- A steel hold-down presses on the lids of two lead-acid batteries in a generator set. This part lies between steel and lids, and spreads the force.
- Datum: the middle between the batteries, which stand end to end.
- Lids: level, 223 mm wide, each starting 3 mm from the datum. Stops let a battery stand up to 3 mm off its place sideways or away from the datum. Toward the datum only the other battery stops it, after 9 mm at most.
- Vent covers on the lids: 150 mm wide, up to 18 mm high, starting 54.5 mm from the datum. They must stay free.
- Hold-down: flat, 330 mm along the batteries and 304 mm across. From each end a notch 162 mm wide runs in to 48 mm from the datum. Its two bolts pass 128 mm to either side of the centre line.
- Load on each lid: twice a battery's weight, 2 x 45 x 9.81 = 883 N.
- Acid mist, damp, engine-room warmth.
- 300 a year.

One pad serves both lids. It is cut from self-adhesive EPDM sheet, 4 mm thick, and stays on the hold-down when that is lifted off. EPDM stands up to dilute battery acid. A laser cuts the outline, so 300 a year need no die.

The outline is an H. A bridge 96 mm wide crosses the gap between the batteries, and four arms, each 30.5 mm wide, run along the edges of the lids. The notches between the arms match those of the hold-down. They leave 6 mm beside the vent covers and 6.5 mm before them, so a battery that shifts by 3 mm still doesn't touch. One that stands 9 mm toward the datum would have its vent cover 9 - 6.5 = 2.5 mm under the bridge, so push both batteries out against their stops before the hold-down goes on.

The pad is as wide as the lids, 223 mm. Its edges end 111.5 mm from the centre line, inside the bolts at 128 mm, so it needs no bolt holes.

Each lid gets about 45 x 223 + 2 x 117 x 30.5 = 17,000 mm² of contact. That makes 883 / 17,000 = 0.05 MPa.

CAD program (OpenSCAD, mm):

```openscad
// Battery pad.

$fn = 96;

BATTERY = [513, 223, 200];
STRAP = [330, 304];
STRAP_BRIDGE = 96;
STRAP_FORK = 162;
BATTERY_PAD_T = 4;

module rounded_rect(size, r) {
    offset(r = r)
        square([size[0] - 2 * r, size[1] - 2 * r], center = true);
}

module vent_cover_forks() {
    length = STRAP[0] - STRAP_BRIDGE / 2;
    for (s = [-1, 1])
        translate([s * (STRAP_BRIDGE + length) / 2, 0])
            rounded_rect([length, STRAP_FORK], 10);
}

module pad() {
    translate([0, 0, -BATTERY_PAD_T])
        linear_extrude(height = BATTERY_PAD_T)
            difference() {
                rounded_rect([STRAP[0], BATTERY[1]], 3);
                vent_cover_forks();
            }
}

pad();
```
